- Carries the magnet ring that reports a robot joint's output angle.
- Datum: the ring's underside, which runs 0.4 mm over a fixed reader. Plus points away from the reader.
- Magnet ring: 28.5 mm bore, 44.5 mm outside, 1.5 mm thick, bonded on
- Tube through the middle: 19.97 mm outside, turning with the output at up to 30 rpm. It has a flat, 0.3 mm deep and 5 mm long, centred at +5.1 mm.
- Ball bearing, 25 × 32 × 4 mm, in a fixed bridge: its near face is at +7.9 mm, and it sets this piece's height.
- The ring must not slip on the tube, and its gap must hold without adjustment.
- 18,000 a year

In this piece the gap of 0.4 mm depends on one length, from the bearing's face to the magnet ring's seat. Both are shoulders on the same turned piece, so the lathe sets the gap and nobody has to shim it. Tube of 6061 is enough: the hub carries only bearing drag.

A 25 mm sleeve, 4 mm long, presses into the bearing. Below it a narrow shoulder, 27.2 mm across, touches the inner ring only. At the other end a 1.3 mm pilot centres the magnet ring against a 1.2 mm thick rim.

Between them the body is 30 mm across. Its 5 mm wall takes an M3 × 5 set screw that bears on the tube's flat and ends inside the skin. The bore is 20.03 mm, 0.06 mm wider than the tube, so the hub slides on and the screw then clocks it.

The part in build123d (millimetres):

```python
"""Large encoder hub. Its shoulder at the tube bearing sets the output encoder's gap; its set screw then clocks it on the cable tube's flat."""

from types import SimpleNamespace
from build123d import *

B6705 = (25, 32, 4)
B6805 = (25, 37, 7)
B6806 = (30, 42, 7)
LARGE = SimpleNamespace(
    name="Large", r=58, wall=4, end=-63, port=68.5, port_floor=-25, rim=46, slope=14,
    cap_top=70, cap_r=57.5, cap_edge=8, cap_wall=2.2, bead_r=60.8,
    cap_circle=51.5, cap_post=57, cap_seat=64, cap_posts={45: 12, 135: 25, 225: 25, 315: 12}, cap_ribs={},
    # size 25 strain wave gear
    gear_r=55, gear_circle=51, gear_screws=12, screw=4, hat=3, gear_face=-46, flex_r=31.5,
    spline_r=42.5, spline_face=-56, output_circle=37, output_seat=-62.5, seal=(90, 112, 7), inner_seal=(35, 42, 4),
    # motor and shafts
    stator_r=38, stator_bore=27.5, stack=(-16.5, 3.5), winding=4.5, rotor_bore=20, motor_top=10, deck=14,
    front=B6805, rear=B6806, tail=B6705, shaft_bore=10.75, tube_r=10, tube_bore=8, tube_seat=12, tube_press=0.025, tube_boss=14, nose=-74,
    # brake, encoders and board
    shim=(25, 35), wave=0.45, preload=(31, 36.6, 0.3), lock_grip=4, star_arm=(7, 2.5), star_blend=5,
    pin_at=30, pin_head=10, bush=(5, 8, 8), spring_d=9.2, spring_wire=0.4, code_ring=(28.5, 44.5),
    post_circle=42, dowel_circle=33, board_r=46.5, board_notch=(37, 20), grommet=(14, 10), tie=30,
)
CODE_RING = 1.5
CODE_PILOT = 1.3
HUB_HEIGHT = 7.9
SET_SCREW, SET_SCREW_AT, SET_SCREW_ANGLE = 5, 5.1, 230
BEARING_FIT = 0.005
FLOAT = 0.015
GLUE = 0.02
DOWN = (Align.CENTER, Align.CENTER, Align.MAX)


def ch(r, z, size=0.4):
    """A chamfered corner of a section."""
    return r, z, chamfer, size


def half_section(corners, plane=Plane.XZ):
    """The sketch of a turned piece, from its corners (radius, place along the axis)."""
    with BuildSketch(plane) as sketch:
        with BuildLine():
            Polyline([c[:2] for c in corners], close=True)
        make_face()
        for r, z, finish, size in (c for c in corners if len(c) > 2):
            finish(sketch.vertices().sort_by_distance((r, z, 0))[0], size)
    return sketch.sketch


def radial(r, z, angles):
    """Places that look outward from the z axis."""
    return [Rot(0, 0, a) * Pos(r, 0, z) * Rot(0, 90, 0) for a in angles]


def ring_shoulder(bearing):
    """Outside radius of a bearing's inner ring."""
    return round(bearing[0] / 2 + 0.16 * (bearing[1] - bearing[0]), 1)


m = LARGE

bore, pilot, rim, body = m.tube_r + FLOAT, m.code_ring[0] / 2 - GLUE, m.code_ring[1] / 2 - 1, m.tube_r + SET_SCREW
shoulder, sleeve, top = ring_shoulder(m.tail), m.tail[0] / 2 + BEARING_FIT, HUB_HEIGHT + m.tail[2]
with BuildPart() as hub:
    revolve(half_section([
        ch(bore, CODE_RING - CODE_PILOT), ch(pilot, CODE_RING - CODE_PILOT, 0.3), (pilot, CODE_RING), (rim, CODE_RING), (rim, CODE_RING + 1.2),
        (body, CODE_RING + 1.2), (body, HUB_HEIGHT - 0.5), (shoulder, HUB_HEIGHT - 0.5), (shoulder, HUB_HEIGHT), (sleeve, HUB_HEIGHT),
        ch(sleeve, top, 0.3), (bore, top)]), Axis.Z)
    with Locations(radial(body, SET_SCREW_AT, [SET_SCREW_ANGLE])):
        Cylinder(1.5, 7, align=DOWN, mode=Mode.SUBTRACT)

result = hub.part
```
